A lifting arm's boom turns on taper roller bearings at both ends of a fixed axle. This part sits on the axle between the axle's boss and a bearing's inner ring, and it sets the bearings' play. Positions run outward from the boss's end face.

- Boss face: 57 to 68 mm in diameter.
- Axle: 54.95 mm as far as 73 mm, then a 2 mm fillet and a 40 mm bearing seat.
- Inner ring: its face is at 89 mm nominal; weld tolerances shift this by some tenths. Only the zone up to 46 mm in diameter may be touched, because the cage runs outside it.
- Bearing housing: a lip with a 60 mm bore from 83 to 89 mm. Inside it is a clear bore of 78 mm.
- Clamped endwise with up to 45 kN.
- Yearly need: 120.

The clamping force must pass from the boss to the inner ring without touching the axle's shoulder, or the play could not be set. So the spacer is a sleeve with two bores. A 55.2 mm bore slides over the thick part of the axle to a depth of 76 mm, 1 mm clear of the fillet. A 40.2 mm bore follows over the bearing seat.

Outside, it is 64 mm for the first 81 mm and stops 2 mm short of the housing's lip. An 8 mm nose of 46 mm diameter then passes through the lip and meets only the permitted zone of the ring.

The thin wall carries 45,000 / 823 = 55 MPa. The nose's end face, after its chamfers, carries 45,000 / 257 = 175 MPa. That calls for C45 rather than mild steel.

It is turned from hollow bar with a few tenths to spare on its 89 mm, then faced at assembly until the bearings run with the right play. That takes up the weld tolerances without shims. Blackening protects it without adding thickness.

The part in CadQuery (millimetres):

```python
"""Pivot spacer."""

import cadquery as cq

SMALL_BEARING = (40, 68, 19, 19, 14.5, 6.6, 22, 14)
BOSS_BORE = 55
BOSS_L = 186
AXLE_D = 40
AXLE_SHOULDER = 166
AXLE_FILLET = 2
BEAM = (120, 80, 5)
BEAM_Y = 140
PIVOT_SPACER_D = 64
HOUSING_SEAT = 6
NUT_PLATE_T = 8
CONE_ABUTMENT = 46
CAGE_ROOM = 6
BEAM_FACE = BEAM_Y + BEAM[1] / 2
PAD_FACE = BEAM_FACE + NUT_PLATE_T
PIVOT_BACK = PAD_FACE - HOUSING_SEAT + SMALL_BEARING[2]  # back of the inner ring

length, floor = PIVOT_BACK - SMALL_BEARING[3] - BOSS_L / 2, AXLE_SHOULDER + AXLE_FILLET + 1 - BOSS_L / 2
nose, wide, narrow = length - CAGE_ROOM - 2, BOSS_BORE + 0.2, AXLE_D + 0.2

body = cq.Workplane("XY").circle(PIVOT_SPACER_D / 2).extrude(nose).edges(">Z").chamfer(1)
body = body.union(cq.Workplane("XY").circle(CONE_ABUTMENT / 2).extrude(length))
body = body.cut(cq.Workplane("XY").circle(narrow / 2).extrude(length))
body = body.cut(cq.Workplane("XY").circle(wide / 2).extrude(floor))

# both ends, then the mouth of the narrow bore at the floor of the wide one
body = body.edges("<Z or >Z").chamfer(0.5)
reach = narrow / 2 + 1
mouth = cq.selectors.BoxSelector((-reach, -reach, floor - 0.1), (reach, reach, floor + 0.1), boundingbox=True)
result = body.edges(mouth).chamfer(0.5)
```
